A spring balancer swings between two brackets on a robot's turret, on one of these pieces at each side. It has to come out sideways, so that the balancer can be lifted away. The springs never let go by themselves: four long M12 screws in the balancer's rear cover must take their load before a piece is drawn. Yearly need: 400.

Zero is the bracket's outer face, a machined ring of 134; minus is toward the balancer (mm). The bracket has an 80 bore, 34 deep, and eight M8 threads on a 112 circle. The balancer's boss, 80 across, begins at -39. In it, from -39 to -59, sits a plain bush of 50 bore that runs dry.

The balancer pulls with up to 33.3 kN, shared by both sides, and swings some 23 degrees either way. The brackets' inner faces are left as cast, so this piece must also guide the balancer sideways.

Pin, guide and cover become one stepped piece, turned from 42CrMo4. Pilot and journal are cut in one chucking, so the swing axis runs true to the bracket's bore.

The pilot, 0.05 under the 80 bore, runs right through the bracket and ends 0.2 mm from the balancer's boss. That turned shoulder guides the barrel sideways, and the rough bracket never touches it.

The journal is 50 across and 20 long. Half of 33.3 kN on it presses the bush with 17 MPa. At its root, 10 mm from the load's middle, it bends with 14 MPa.

The flange is 132 across, with eight counterbored M8 screws. They only hold the cap in, because the pilot takes the pull. Two M6 threads in the raised centre let a fitter draw the cap straight out.

The part in build123d (millimetres):

```python
"""Trunnion cap."""

import math
from dataclasses import dataclass
from build123d import *

WORLD = Location()
PITCH = {3: 0.5, 4: 0.7, 5: 0.8, 6: 1, 8: 1.25, 10: 1.5, 12: 1.75, 16: 2}  # ISO 261 coarse
CLEARANCE = {3: 3.4, 4: 4.5, 5: 5.5, 6: 6.6, 8: 9, 10: 11, 12: 13.5, 16: 17.5}  # ISO 273 medium
HEAD = {3: 5.5, 4: 7, 5: 8.5, 6: 10, 8: 13, 10: 16, 12: 18, 16: 24}  # ISO 4762
PLAY = 0.05  # the pilot is this much under its bore, the journal twice as much
LEAD_IN = 0.5
FAR, NEAR = Rot(-90, 0, 0), Rot(90, 0, 0)  # +y, -y


def polar(radius, angle):
    return radius * math.cos(math.radians(angle)), radius * math.sin(math.radians(angle))


def circle(pitch_d, count, start=0, without=()):
    """Evenly spaced spots on a pitch circle."""
    return tuple(polar(pitch_d / 2, start + 360 * k / count) for k in range(count) if k not in without)


@dataclass(frozen=True, eq=False)
class Screws:
    """Socket cap screws of one size, grade 12.9, set with threadlocker unless they are called dry. Their heads bear on seat, whose z points to the heads; they pass through grip; sunk is their counterbore's depth."""

    d: int
    length: int
    seat: Location
    spots: tuple
    grip: float
    sunk: float = 0

    def places(self, frame=WORLD):
        return [frame.inverse() * self.seat * Pos(x, y) for x, y in self.spots]

    @property
    def thread(self):
        """Depth of full thread that they need."""
        return math.ceil(self.length - self.grip + 1.5 * PITCH[self.d])


TRUNNION = Vector(312, 155, 688)
BRACKET_GAP = 157
BOSS = 34
BOSS_ROOM = 5  # between the brackets' raw faces and the barrel's bosses; the turned shoulders of the caps guide the barrel
TRUNNION_BOSS_D = 80
JOURNAL_D = 50
CAPS = [Pos(TRUNNION) * side * Pos(0, 0, BRACKET_GAP + BOSS) for side in (NEAR, FAR)]
CAP_SCREWS = [Screws(8, 20, cap * Pos(0, 0, 6), circle(112, 8), 6, 8) for cap in CAPS]
CAP_DISC, PULLER_SPOTS = (94, 5), circle(66, 2, -20)  # two M6 draw a trunnion cap


def outline(points, plane=Plane.XZ):
    """A closed outline; a third number rounds that corner."""
    with BuildSketch(plane) as sketch:
        Polygon(*[p[:2] for p in points], align=None)
        for a, b, radius in (p for p in points if len(p) == 3):
            fillet(sketch.vertices().sort_by_distance((a, b, 0))[0], radius)
    return sketch.sketch


def broken(points, edge=LEAD_IN):
    """A turned profile (radius, z), anticlockwise, with a lead-in chamfer on each square outside corner."""
    out = []
    for a, b, c in zip(points[-1:] + points[:-1], points, points[1:] + points[:1]):
        before, after = Vector(*b) - Vector(*a), Vector(*c) - Vector(*b)
        square = abs(before.dot(after)) < 1e-6 and before.cross(after).Z > 0
        drilled_hole = b[0] < 9 and before.Y + after.Y < 0
        if square and b[0] > 0 and not drilled_hole and min(before.length, after.length) > 2 * edge:
            out += [tuple(Vector(*b) - before.normalized() * edge)[:2], tuple(Vector(*b) + after.normalized() * edge)[:2]]
        else:
            out.append(b)
    return out


def steps(outside, inside=()):
    """The profile of a stepped round piece from (diameter, from, to) rows that rise along z."""
    bore = [(d / 2, z) for d, a, b in inside for z in (a, b)] or [(0, outside[0][1]), (0, outside[-1][2])]
    return broken([(d / 2, z) for d, a, b in outside for z in (a, b)] + bore[::-1])


def spun(points, axis=Axis.Z):
    """A solid of revolution from (radius, height) points about z or y."""
    with BuildPart() as solid:
        revolve(outline(points, Plane.XZ if axis == Axis.Z else Plane.XY), axis)
    return solid.part


def drilled(d, depth):
    """The profile of a drilled hole with its 118 degree point, down from z = 0."""
    return [(0, 0), (d / 2, 0), (d / 2, -depth), (0, -depth - d / 2 * math.tan(math.radians(31)))]


def cut_at(places, tool):
    with Locations(*places):
        add(tool, mode=Mode.SUBTRACT)


def tap_at(places, d, thread):
    """Blind tapped holes: the thread, then the tap drill's run-on and point."""
    cut_at(places, spun([(0, 1), (d / 2, 1), (d / 2, -thread), ((d - PITCH[d]) / 2, -thread), *drilled(d - PITCH[d], thread + 2 * PITCH[d])[2:]]))


def clear(screws, frame=WORLD):
    """Clearance holes and counterbores for the screws, in the piece that stands at frame."""
    hole, head = CLEARANCE[screws.d] / 2, HEAD[screws.d] / 2 + (1 if screws.d > 6 else 0.5)
    top = [(hole, 0), (head, 0), (head, screws.sunk + 1), (0, screws.sunk + 1)] if screws.sunk else [(hole, 1), (0, 1)]
    cut_at(screws.places(frame), spun([(0, -screws.grip - 3), (hole, -screws.grip - 3), *top]))


TRUNNION_BUSH = (JOURNAL_D, 55, 20)
BOSS_END = BRACKET_GAP - BOSS_ROOM
JOURNAL_Z, CAP_FACE = BOSS_END + 0.2 - BRACKET_GAP - BOSS, CAP_SCREWS[0].grip + CAP_SCREWS[0].sunk
TRUNNION_CAP_PROFILE = steps([(JOURNAL_D - 2 * PLAY, JOURNAL_Z - TRUNNION_BUSH[2], JOURNAL_Z), (TRUNNION_BOSS_D - PLAY, JOURNAL_Z, 0), (132, 0, CAP_FACE), (CAP_DISC[0], CAP_FACE, CAP_FACE + CAP_DISC[1])])

with BuildPart() as cap:
    revolve(outline(TRUNNION_CAP_PROFILE))
    clear(CAP_SCREWS[0], CAPS[0])
    tap_at([Pos(x, y, CAP_FACE + CAP_DISC[1]) for x, y in PULLER_SPOTS], 6, 12)

result = cap.part
```
